Two inductive sensors tell a machine when a pallet has arrived, one for each of two levels. One holder carries both.

Datum: the rear face of a steel crossbar (x = 0, counted rearward), the axis of a drive shaft (z = 0) and the line of the bar's screw holes (y = 0).
- The bar has M8 threads at z = ±60.
- The shaft, 25 in diameter, runs along y at x = 72. It is already in place.
- The sensors are M12 x 1 with thread from 6 to 56 behind the face, and each has a lock nut, 17 across flats. They look toward +y, with faces at y = -9, at x = 205 and z = ±92.5.
- Pallet flags arrive at y = -5 and beyond, as near as x = 195, the pallet itself at x = 230.
- The sensing gap is 4 mm, the range 8 mm. A lead may be tugged toward -y with 50 N.
- Leads need tying down. 120 a year.

The shaft decides the shape: the holder has to slip over it from behind. So it is an angle of 4 mm steel with a slot 50 mm high, open through the foot, which leaves 12.5 mm round the shaft. The foot becomes two lugs, each with one 9 mm hole for its screw.

The web is 225 mm high, which leaves 20 mm beyond each sensor's axis, and stands 21 mm clear of the flags. The sensors screw straight into tapped holes and are set by turning; then the lock nut, behind the web, holds each.

Thickness follows from the tug. Beside the slot two arms of 87.5 mm remain. If the nearer one takes all of the 50 N, it bends about 1.4 mm at 201 mm from the foot. In 2 mm sheet it would be 11 mm, enough to lose the flag. Two pairs of slots take cable ties. Laser cutting and one bend make it, and zinc plating keeps the threads clean.

The model, in build123d:

```python
"""Switch bracket, drawn at its place in the machine: the datum lies at x = -50, y = 585, z = 637.5, and rearward is -x."""

from build123d import *

T = 2  # default thickness in bent(); this part is FLAG_T thick, and bent at an inside radius of FLAG_T
FRONT_X = -280
BED_X = (-4736, -20)
BAR_X = (-50, BED_X[1])
PALLET_H = 80
PALLET_Z = (690, 505)  # undersides: upper, lower
WORM_H = 72
SHAFT_X = BAR_X[0] - WORM_H
SHAFT_Z = 637.5
SENSOR_L = 72
SENSOR_GAP = 4
FLAG_Y, FLAG_OUT, FLAG_T = (580, 750), 35, 4
BRACKET_Y = FLAG_Y[0] - 25
TIE_SLOT = (10, 4, 10)
X, Y, Z = Vector(1, 0, 0), Vector(0, 1, 0), Vector(0, 0, 1)
SIDES = (-1, 1)  # the two signs of a symmetrical pair
ADD, CUT = Mode.ADD, Mode.SUBTRACT
CLEAR = {3: 3.2, 4: 4.5, 5: 5.5, 6: 6.6, 8: 9, 10: 11, 12: 13.5}  # ISO 273


def frame(origin, z_dir, x_dir=None):
    return Location(Plane(origin=origin, x_dir=x_dir, z_dir=z_dir))


def seats(way, points):
    """Places on a face that looks toward way: where a screw's head bears, or a hole begins."""
    return [frame(p, way) for p in points]


def within(outer, inner):
    return [a * b for a in outer for b in inner]


def about(middle, size):
    return (middle - size / 2, middle + size / 2)


STOP_SWITCHES = [frame((FRONT_X + FLAG_OUT - 10, FLAG_Y[0] - SENSOR_GAP, z + PALLET_H / 2), Y, X) for z in PALLET_Z]
BRACKET_TIES = [frame((SHAFT_X - 60, BRACKET_Y, z), -Y, Z) for z in (SHAFT_Z - 50, SHAFT_Z + 85)]
BRACKET_SCREWS = seats(-X, [(BAR_X[0] - FLAG_T, BRACKET_Y + 30, SHAFT_Z + s * 60) for s in SIDES])


def rod(places, d, span, mode=ADD):
    with Locations(*within(places, [Pos(0, 0, sum(span) / 2)])):
        Cylinder(d / 2, abs(span[1] - span[0]), mode=mode)


def drill(places, d, depth):
    rod(places, d, (-depth, 0), CUT)


def plane_at(axis, at):
    """The sketch plane across an axis; its coordinates are (y, z), (x, z) or (x, y)."""
    return Plane.YZ.offset(at) if axis == X else Plane.XZ.offset(-at) if axis == Y else Plane.XY.offset(at)


def prism(axis, points, span, mode=ADD):
    """An outline extruded along an axis; a third number rounds that corner."""
    turn = sum(a[0] * b[1] - a[1] * b[0] for a, b in zip(points, [*points[1:], points[0]]))
    with BuildSketch(plane_at(axis, span[0])) as outline:
        Polygon(*[p[:2] for p in (points if turn > 0 else points[::-1])], align=None)
        for u, v, radius in (p for p in points if len(p) == 3):
            fillet(outline.vertices().sort_by_distance((u, v, 0))[0], radius)
    extrude(outline.sketch, amount=span[1] - span[0], dir=axis, mode=mode)


def oblong(us, vs, *radius):
    return [(us[0], vs[0], *radius), (us[1], vs[0], *radius), (us[1], vs[1], *radius), (us[0], vs[1], *radius)]


def bent(axis, points, span, t=T):
    """A strip with parallel bends: points run along one face, and the metal lies to their left. A third number is that bend's inside radius."""
    path = [Vector(*p[:2]) for p in points]
    ways = [(b - a).normalized() for a, b in zip(path, path[1:])]
    lefts = [Z.cross(way) for way in ways]
    face, back = [tuple(path[0])[:2]], [tuple(path[0] + lefts[0] * t)[:2]]
    for k in range(1, len(path) - 1):
        radius = points[k][2] if len(points[k]) == 3 else t
        outside = ways[k - 1].cross(ways[k]).Z > 0
        corner = path[k] + (lefts[k - 1] + lefts[k]) * (t / (1 + lefts[k - 1].dot(lefts[k])))
        face.append((path[k].X, path[k].Y, radius + t * outside))
        back.append((corner.X, corner.Y, radius + t * (not outside)))
    prism(axis, [*face, tuple(path[-1])[:2], tuple(path[-1] + lefts[-1] * t)[:2], *back[::-1]], span)


def slots(places, length, width, depth):
    with BuildSketch(*[Plane(p) for p in places]) as outline:
        SlotOverall(length, width)
    extrude(outline.sketch, amount=-depth, mode=CUT)


def tie_slots(places, t):
    length, width, pitch = TIE_SLOT
    more = max(t - width, 0)
    slots(within(places, [Pos(0, s * (pitch + more) / 2, 0) for s in SIDES]), max(length, 2 * more), width + more, t)


zs = (PALLET_Z[1] + 20, PALLET_Z[0] + PALLET_H - 20)
with BuildPart() as bracket:  # carries both stop switches, and straddles the cross shaft
    bent(Z, [(STOP_SWITCHES[0].position.X - 15, BRACKET_Y), (BAR_X[0], BRACKET_Y), (BAR_X[0], BRACKET_Y + 48)], zs, FLAG_T)
    prism(Y, oblong((SHAFT_X - 25, 0), about(SHAFT_Z, 50), 20), (BRACKET_Y, BRACKET_Y + 48), CUT)
    drill(STOP_SWITCHES, 12, SENSOR_L)  # sensor M12 x 1
    drill(BRACKET_SCREWS, CLEAR[8], FLAG_T)
    tie_slots(BRACKET_TIES, FLAG_T)

result = bracket.part
```
